- Job: seal the rear cap of a robot's elbow housing against dust and splashes, IP54, at 10 to 40 °C.
- Datum: the elbow axis in the middle plane; y across, z up. The joint is a flat face across the arm.
- Both parts share one outline: y = ±48, z from -55 to 93, with R34 top corners and R10 bottom corners.
- The housing's rim is 4.5 mm wide, with a boss 12.5 mm across at each screw.
- The plastic cap has a recess 1.3 mm deep inside a 1.3 mm lip. Its wall is 2.8 mm thick, so between the screws the recess's floor is only 1.5 mm wide; round each screw it reaches 6.5 mm from the axis. Pads of R3.95 round the screws run out to the lip.
- Six screws: (±32.5, 79.5), (±41.5, 25), (±40.5, -47.5).
- A cable bundle moves just inside, so nothing may hang loose there.
- The cap is opened for belt and plug work. 1,000 a year.

Six screws hold a plastic cap some 150 mm tall, so the seal must be soft. Closed-cell EPDM foam, 2 mm thick, closes to the recess's 1.3 mm, a squeeze of 35%. The lip and pads meet metal first and set that figure, however hard the screws are turned.

The piece is a flat ring, die cut from sheet with an adhesive back, so it stays put when the cap is opened and can't drop into the cables.

Its outer edge lies 1.4 mm inside the outline, 0.1 clear of the lip. Its inner edge follows the housing's opening, which makes the band 3.1 mm wide. Between the screws the cap's wall squeezes only the outer 1.4 mm of that, and the rest lies slack on the rim. This line of squeezed foam is unbroken but narrower than the foam is thick, so the IP54 test of the first arms must prove it. At each screw the band swings inward and is 2.5 mm wide, with 2.2 of that on the boss; beside the pads of the middle screws it narrows to 2.4, with 1.9 on metal. The screw holes are thus outside the seal and need no sealing themselves.

The model, in CadQuery:

```python
"""Cap gasket, drawn flat and unsqueezed: x here is the brief's y (across), y is its z (up), and z runs through the foam. The origin is on the elbow axis."""

import math
import cadquery as cq

THIN_WALL = 4.5
GASKET = 2
LIP, COLLAR = 1.3, 0.7  # what a cover seats on: outside the bed, and round each screw
LIMITER_D = 6.5

ELBOW_Y, ELBOW_TOP, ELBOW_BOTTOM, ELBOW_R = 48, 93, -55, 34
FOOT_R = 10
CAP_SCREWS = [(32.5, 79.5, 48), (41.5, 25, 0), (40.5, -47.5, -45)]  # y, z and the way out to the lip; the other side mirrors them


def polar(radius, angle, centre=(0, 0)):
    return centre[0] + radius * math.cos(math.radians(angle)), centre[1] + radius * math.sin(math.radians(angle))


def elbow_inside(inset):
    """The elbow's inner outline, drawn in by inset and as thick as the gasket."""
    return (
        cq.Workplane("XY", origin=(0, ELBOW_BOTTOM + inset, 0))
        .box(2 * (ELBOW_Y - inset), ELBOW_TOP - ELBOW_BOTTOM - 2 * inset, GASKET, centered=(True, False, False))
        .edges("|Z and >Y").fillet(ELBOW_R - inset)
        .edges("|Z and <Y").fillet(FOOT_R - inset)
    )


# The opening, which leaves a band of gasket round the inside of each screw
collar_r = LIMITER_D / 2 + COLLAR
band_r = collar_r + 2.6
bands = (
    cq.Workplane("XY")
    .pushPoints([(y, z) for y, z, way in CAP_SCREWS])
    .circle(band_r)
    .extrude(GASKET)
    .mirror("YZ", union=True)
)
opening = (
    elbow_inside(THIN_WALL)
    .cut(bands)
    .edges("|Z")
    .filter(lambda e: any(math.hypot(abs(e.Center().x) - y, e.Center().y - z) < band_r + 0.1 for y, z, way in CAP_SCREWS))
    .fillet(0.6)
)

piece = elbow_inside(LIP + 0.1).cut(opening)

# The pads round the screws run out to the lip, so the gasket passes inside every hole.
pad_d = 2 * (collar_r + 0.1)
for y, z, way in CAP_SCREWS:
    pad = (
        cq.Workplane("XY")
        .pushPoints([polar(8, way, (y, z))])
        .slot2D(16 + pad_d, pad_d, way)
        .extrude(GASKET)
        .mirror("YZ", union=True)
    )
    piece = piece.cut(pad)

result = piece
```
